At the top of a robot's torso, something must carry the head's pan drive and tie the front shell to the frame behind it.

Measure from the pan axis, at the level where the drive's support rests; x is forward. The support has a 37 mm barrel that hangs down round the axis, and M3 screws at x = ±23, y = ±26. Its 25 mm motor hangs at y = -38.4 and a 16.5 mm potentiometer at y = 45.6. Switch wires come down at x = -22, y = ±14, through 6 mm holes.

The rear frame is a sheet with its front face at x = -56. Its M4 screws lie at y = ±34, and the back shell's M3 screws at y = ±66, all 16 mm down. The front shell's bosses end at x = 40, y = ±68, 14 mm up. The screws of the display and of a body sensor in front of the piece, up to 50 mm out and 14 to 16 mm up, must be reached from behind.

The head passes on 1.2 N m of twist. 1,000 a year.

The rear fixings lie below the support's level and the front ones above it. I therefore take one 2 mm DC01 sheet, laser cut, with its rear flange bent down 26 mm and its front flange bent up. Zinc plating is enough indoors.

The drive hangs through the plate: 38 mm for the barrel, 27 mm for the motor and 20 mm for the potentiometer. The narrowest web between these three is 38.4 - 19 - 13.5 = 5.9 mm. The wire holes are 9 mm, so the sheet's edge stays clear of the wires.

Four pressed-in M3 nuts hold the support. The 1.2 N m of twist puts only 1,200/(4 × 34.7) = 9 N on each screw.

The front flange would stand in the way of the display's and the body sensor's screws. A notch 116 mm wide and 10 mm deep in its upper edge lets a screwdriver through and leaves an ear at each end for the shell's screws.

The model, in FreeCAD:

```python
"""Neck plate. Its origin lies on the floor, 10 mm behind the pan axis; the drive's support rests at z = 696."""

import math
import FreeCAD as App
import Part
from FreeCAD import Vector

TORSO_X = -10
CLEAR = {2.9: 3.2, 3: 3.4, 4: 4.5, 5: 5.5}
CLINCH_HOLE = {3: 4.2, 4: 5.4}
PLATE_T = 2
FRAME_X = (-46, 50)
REAR_FLANGE = (76, 26)
FRONT_FLANGE = (74, 42)
CARRIER_SCREWS_Y = 34
NECK_Z, NECK_HALF, NECK_FLANGE, DRIVER_NOTCH = 696, 78, 22, (116, 10)
FRONT_BOSSES = [(s * y, z) for y, z in ((62, 506), (68, 710)) for s in (1, -1)]
BACK_SCREWS_Y, FLANGE_SCREW = 66, 16
NECK_MODULE = 0.8
PAN_TEETH = (24, 72)
POT_TEETH = 42
SUPPORT_D = 37
SUPPORT_PITCH = (46, 52)
LIMIT_WAYS, LIMIT_WAY_D = [(-22, 14), (-22, -14)], (6, 9)  # their wires leave under the gear, through support and plate
SMALL_MOTOR_D = 25

X = Vector(1, 0, 0)
Z = Vector(0, 0, 1)
SIDES = (1, -1)


def bores(points, way, d, reach=8):
    """Holes through a wall at each point."""
    return [Part.makeCylinder(d / 2, 2 * reach, Vector(*p) - way * reach, way) for p in points]


def pattern(length, width, centre=(0, 0)):
    return [(centre[0] + sx * length / 2, centre[1] + sy * width / 2) for sx, sy in ((1, 1), (-1, 1), (-1, -1), (1, -1))]


def round_corners(sheet, thickness, radius):
    """Rounds the corners of a flat sheet, at its edges as long as the thickness."""
    return sheet.makeFillet(radius, [e for e in sheet.Edges if abs(e.Length - thickness) < 1e-4])


def flange(start, end, base, way, length, thickness, radius=3):
    """A bend and a plain flange that runs along way, on a flat that runs along base, square to it.
    The outer faces meet in the line from start to end. The bend's inner radius is one thickness."""
    def at(u, v):
        return start + base * u + way * v

    root = 2 * thickness
    outer = root - root * math.sqrt(0.5)
    inner = root - thickness * math.sqrt(0.5)
    outline = [
        Part.Arc(at(root, 0), at(outer, outer), at(0, root)).toShape(),
        Part.LineSegment(at(0, root), at(0, length)).toShape(),
        Part.LineSegment(at(0, length), at(thickness, length)).toShape(),
        Part.LineSegment(at(thickness, length), at(thickness, root)).toShape(),
        Part.Arc(at(thickness, root), at(inner, inner), at(root, thickness)).toShape(),
        Part.LineSegment(at(root, thickness), at(root, 0)).toShape(),
    ]
    solid = Part.Face(Part.Wire(outline)).extrude(end - start)
    corners = [e for e in solid.Edges
               if abs(e.Length - thickness) < 1e-4 and abs((e.CenterOfMass - start).dot(way) - length) < 1e-4]
    return solid.makeFillet(radius, corners)


FLANGE_SCREWS_Z = NECK_Z - FLANGE_SCREW
PAN_MOTOR_Y = -NECK_MODULE * sum(PAN_TEETH) / 2
POT_Y = NECK_MODULE * (PAN_TEETH[1] + POT_TEETH) / 2


def rear_flange_holes(z):
    return [h for y, d in ((CARRIER_SCREWS_Y, CLINCH_HOLE[4]), (BACK_SCREWS_Y, CLINCH_HOLE[3]))
            for h in bores([(FRAME_X[0], s * y, z) for s in SIDES], X, d)]


(back, front), root, axis = FRAME_X, 2 * PLATE_T, -TORSO_X

plate = Part.makeBox(front - back - 2 * root, 2 * NECK_HALF, PLATE_T, Vector(back + root, -NECK_HALF, NECK_Z - PLATE_T))
plate = round_corners(plate, PLATE_T, 1.5)
plate = plate.multiFuse([
    flange(Vector(back, -REAR_FLANGE[0], NECK_Z), Vector(back, REAR_FLANGE[0], NECK_Z), X, -Z, REAR_FLANGE[1], PLATE_T),
    flange(Vector(front, -FRONT_FLANGE[0], NECK_Z - PLATE_T), Vector(front, FRONT_FLANGE[0], NECK_Z - PLATE_T), -X, Z, NECK_FLANGE, PLATE_T),
]).removeSplitter()

holes = []
for d, points in (
    (SUPPORT_D + 1, [(axis, 0)]),
    (SMALL_MOTOR_D + 2, [(axis, PAN_MOTOR_Y)]),
    (20, [(axis, POT_Y)]),
    (CLINCH_HOLE[3], pattern(*SUPPORT_PITCH, (axis, 0))),
    (LIMIT_WAY_D[1], [(axis + x, y) for x, y in LIMIT_WAYS]),
):
    holes += bores([(x, y, NECK_Z) for x, y in points], Z, d)
holes += rear_flange_holes(FLANGE_SCREWS_Z)
holes += bores([(front, y, z) for y, z in FRONT_BOSSES[2:]], X, CLEAR[3] + 0.4)

# a driver reaches the screws of display and body sensor from the back
notch = Part.makeBox(PLATE_T, DRIVER_NOTCH[0], 2 * DRIVER_NOTCH[1],
                     Vector(front - PLATE_T, -DRIVER_NOTCH[0] / 2, NECK_Z - PLATE_T + NECK_FLANGE - DRIVER_NOTCH[1]))
notch = round_corners(notch, PLATE_T, 3)

result = plate.cut(holes + [notch]).removeSplitter()
Part.show(result)
```
